Behind the shoulder of a desktop robot arm rides its controller, an Arduino Uno or a Raspberry Pi. Design what carries it. Make 2,000 a year.

Measure x backward from the waist's axis, y across and z up from the bench.

- It mounts between two upright cheeks, inner faces at y = ±29.1, each with 3.2 mm holes at x = 20.5 and 28.5, z = 49.8. The cheeks end at x = 33. Screws come from outside; there is no reach for a spanner inside.
- Board level: about z = 57.
- Uno holes, for M3, relative to the first: (0, 0), (0, -27.9), (52.1, -33.0), (50.8, 15.3). Pi holes, for M2.5: 58 x 49 mm.
- Leads must pass from top to underside.
- The waist servo lifts out upward: keep x below 18 free for y within ±14.
- Plugs are pushed in by hand, say 20 N at the far end.

The boards need a flat tray that reaches back from the cheeks, so this is a cantilever with a flange down each side. One laser-cut piece of 1.9 mm 5052-H32 with two bends does it.

The tray ends at x = 112.5, and the flanges stop at 43.5. Just behind them the section is about 48.6 mm wide: 20 N x 68 mm / (48.6 x 1.9² / 6) = 47 MPa, well below yield. Round reliefs of 2 mm end the bends there, so the wider tray doesn't tear.

Clinched M3 nuts in the flanges take the screws without a spanner. Their holes lie 3.4 mm below the start of the bend, just enough for a 6.3 mm nut to sit flat. But the holes' edges are then only 1.3 mm from the bend, where two thicknesses, 3.8 mm, is usual: laser-cut to size, they would be drawn oval in bending, and the nuts might not hold. So the laser cuts the four holes only as 3 mm pilots, and they are drilled to 4.2 mm after bending, before the nuts go in. The drill takes off 0.6 mm all round, and with it what the bend has drawn. The model has the holes at their finished size; the flat pattern for the laser gets the pilots.

The front edge starts at x = 18.5, so the waist servo can pass. The Uno hangs underneath from 3.2 mm holes, and the Pi sits on top on 2.8 mm holes. A 15 mm hole in the middle passes the leads. The Uno covers it from below, so it hangs on 10 mm spacers: they leave the leads a way out over its back, and keep its solder joints off the tray. The Pi covers the hole from above, so it stands on spacers too, of 6 mm: the leads come in under it, and its joints stay off the tray. The spacers are bought and go on with the board; the model is of the tray alone.

The part in CadQuery (millimetres):

```python
"""Shelf."""

import math

import cadquery as cq

T = 1.9
BEND_R = T
BEND = BEND_R + T
M3_CLEAR = 3.2
CLINCH_HOLE, CLINCH_EDGE = 4.2, 4.8  # for self-clinching M3 nuts and standoffs
RELIEF = 2
SERVO_H = 42.9
EAR_T = 2.5
EAR_HEIGHT = 26.8
SERVO_BOTTOM = -EAR_HEIGHT - EAR_T
SPLINE_TOP = SERVO_BOTTOM + SERVO_H
HORN_WEB = 2
HORN_TOP = SPLINE_TOP + HORN_WEB  # from a shoulder servo's ears to the face of the disc on its shaft: helps to set the cheeks' spacing
ARM_GAP = 27
ARM_HALF = ARM_GAP / 2 + T
TURRET_HALF = ARM_HALF + HORN_TOP
SHELF_Z, SHELF_X, SHELF_HALF, SHELF_FLANGE_X = 57, (17, 112.5), 28, 43.5
SHELF_EDGE = 18.5  # the waist servo and its screws pass it when they are changed
SHELF_SCREWS = [(20.5, 49.8), (28.5, 49.8)]
BOARD_HOLE = 2.8
UNO_HOLES = [(46.8, 9.3), (46.8, -18.6), (98.9, -23.7), (97.6, 24.6)]  # Arduino Uno, hung under the shelf by M3 on 10 mm spacers
PI_PITCH = (58, 49)  # Raspberry Pi, on top, by M2.5 on 6 mm spacers
SPARE_HOLES = [(22.6, 9.3), (22.6, -9.3), (54, -3.5), (54, -18.6), (80, 0), (100.2, 0), (97.8, 9.3), (97.8, -18.6)]


def outline(*corners):
    """A polygon through corners (x, y) or (x, y, radius)."""
    points = [c[:2] for c in corners]
    if sum(a[0] * b[1] - a[1] * b[0] for a, b in zip(points, points[1:] + points[:1])) < 0:
        points.reverse()
    sketch = cq.Sketch().polygon([*points, points[0]])
    for x, y, radius in (c for c in corners if len(c) == 3):
        sketch = sketch.reset().vertices(cq.selectors.NearestToPointSelector((x, y, 0))).fillet(radius)
    return sketch.reset()


def symmetric(*corners):
    """An outline from its half on the side of +y."""
    return outline(*corners, *[(x, -y, *rest) for x, y, *rest in reversed(corners)])


def bend(x_span, y, z):
    """A right-angle bend along x on the side of -y: outer faces at y and z, its leg going down."""
    c = math.sqrt(0.5)
    return (
        cq.Workplane("YZ", origin=(x_span[0], y + BEND, z - BEND))
        .moveTo(-BEND, 0)
        .threePointArc((-BEND * c, BEND * c), (0, BEND))
        .lineTo(0, BEND_R)
        .threePointArc((-BEND_R * c, BEND_R * c), (-BEND_R, 0))
        .close()
        .extrude(x_span[1] - x_span[0])
    )


(rear, end), half = SHELF_X, TURRET_HALF - T
root, gap = SHELF_Z - BEND, SHELF_FLANGE_X + RELIEF
lug, low = (v - CLINCH_EDGE for v in SHELF_SCREWS[0])

plate_outline = (
    symmetric((SHELF_EDGE, half - 2 * BEND, 3), (rear, half - BEND), (gap, half - BEND), (gap, SHELF_HALF, 1), (end, SHELF_HALF, 2))
    .push([(SHELF_FLANGE_X + RELIEF / 2, y) for y in (BEND - half, half - BEND)])
    .circle(RELIEF / 2, mode="s")
    .reset()
)
plate = cq.Workplane("XY", origin=(0, 0, SHELF_Z - T)).placeSketch(plate_outline).extrude(T)

flange_outline = (
    outline((rear, root), (lug, root - 2, 2), (lug, low, 3), (32, low, 3), (SHELF_FLANGE_X, 51, 1), (SHELF_FLANGE_X, root))
    .push(SHELF_SCREWS)
    .circle(CLINCH_HOLE / 2, mode="s")  # finished size: laser-cut as 3 mm pilots, drilled after bending
    .reset()
)
flange = (
    cq.Workplane("XZ", origin=(0, T - half, 0))
    .placeSketch(flange_outline)
    .extrude(T)
    .union(bend((rear, SHELF_FLANGE_X), -half, SHELF_Z))
)

shelf = plate.union(flange).union(flange.mirror("XZ"))

result = (
    shelf.copyWorkplane(cq.Workplane("XY", origin=(0, 0, SHELF_Z)))
    .pushPoints([(65.5, 0)])
    .hole(15, T)
    .pushPoints(UNO_HOLES)
    .hole(M3_CLEAR, T)
    .pushPoints(SPARE_HOLES)
    .hole(BOARD_HOLE, T)
    .pushPoints([(79.5 + x * PI_PITCH[0] / 2, y * PI_PITCH[1] / 2) for x in (-1, 1) for y in (-1, 1)])
    .hole(BOARD_HOLE, T)
)
```
